Hidden in each rigid arm of a robot waiter, this part carries half of a loaded tray from the shoulder: 86 N down, 317 mm ahead, or 122 N when the dishes stand 100 mm to one side. The datum is the middle of the shoulder clamp, a block 30 mm high with a vertical 20.1 mm bore and an M6 bolt running fore and aft through it; the tray's carrier has its underside 282 mm below, with M5 screws 296 and 338 mm ahead on a line turned 4 degrees inward, and 16 mm of sleeve and flange between carrier and core. On the way it must stay inside a hanging upper-arm sleeve of at least 59 mm bore, whose axis is 14 mm inboard, and a forearm sleeve that leaves it 260 mm below the datum, falls 13 degrees over 245 mm and narrows from 76 to 48 mm inside; 400 are needed a year. Where the sleeves meet, it passes a plate with a 64 mm bore, whose middle lies on the upper arm's axis 252 mm below the datum and which rises 30 degrees to the front; beyond the forearm it ends inside a closed hand, whose tip is 368 mm ahead.

One bent tube can run from clamp to tray without a joint at the elbow, where the moment is still nearly full. The clamp's bore sets 20 mm outside; a 2 mm wall in S235 gives 464 mm³, and 86 N x 317 mm = 27 N m gives 59 MPa.

The weak spot is the cross-bolt hole, which cuts the most stressed fibres. About 240 mm³ remain there, so 112 MPa, or about 160 MPa with the dishes to one side, still below yield. The hole is 7.6 mm for a 6 mm bolt, because the core is turned 4 degrees against the bolt.

The tube hangs straight, bends at the elbow, falls 12 degrees with the forearm, and bends again to run level. The level end lets both carrier screws sit square. Both bends have a 70 mm radius, so one tool makes them. Two 7 mm holes in the upper wall take rivet nuts, since nobody can reach inside. Zinc plating protects it within the sleeves.

CAD program (FreeCAD, mm):

```python
"""Arm core. Heights count from the floor: the brief's datum, the middle of the clamp, is at z = SHOULDER_Z, and ahead is -y."""

import math
import FreeCAD as App
import Part
from FreeCAD import Vector

RIVET_HOLE = 7
SHOULDER_Z = 1158
CORE_D, CORE_WALL, CORE_R, CORE_Z, CORE_REACH = 20, 2, 70, 850, 347  # steel tube inside each arm
CORE_DROOP = 12
CORE_WRIST = 225
CORE_PIN_HOLE = 7.6
CORE_NUTS = (296, 338)  # from the elbow to the carrier's screws
BAR = 30
CORE_TOP, CORE_ELBOW = SHOULDER_Z + BAR / 2 + 3, CORE_Z + CORE_WRIST * math.tan(math.radians(CORE_DROOP))


def bend(before, corner, after):
    """Start, middle and end of the arc of radius CORE_R that rounds a corner."""
    a = (before - corner).normalize()
    b = (after - corner).normalize()
    half = a.getAngle(b) / 2
    inward = (a + b).normalize()
    setback = CORE_R / math.tan(half)
    return corner + a * setback, corner + inward * (CORE_R / math.sin(half) - CORE_R), corner + b * setback


top = Vector(0, 0, CORE_TOP)
elbow = Vector(0, 0, CORE_ELBOW)
wrist = Vector(0, -CORE_WRIST, CORE_Z)
tip = Vector(0, -CORE_REACH, CORE_Z)
elbow_arc = bend(top, elbow, wrist)
wrist_arc = bend(elbow, wrist, tip)
path = Part.Wire([
    Part.LineSegment(top, elbow_arc[0]).toShape(),
    Part.Arc(*elbow_arc).toShape(),
    Part.LineSegment(elbow_arc[2], wrist_arc[0]).toShape(),
    Part.Arc(*wrist_arc).toShape(),
    Part.LineSegment(wrist_arc[2], tip).toShape(),
])

outside = path.makePipeShell([Part.Wire(Part.makeCircle(CORE_D / 2, top))], True, False)
inside = path.makePipeShell([Part.Wire(Part.makeCircle(CORE_D / 2 - CORE_WALL, top))], True, False)
core = outside.cut(inside)

core = core.cut(Part.makeCylinder(CORE_PIN_HOLE / 2, 2 * CORE_D, Vector(0, -CORE_D, SHOULDER_Z), Vector(0, 1, 0)))
for reach in CORE_NUTS:
    core = core.cut(Part.makeCylinder(RIVET_HOLE / 2, CORE_D, Vector(0, -reach, CORE_Z)))

result = core
Part.show(result)
```
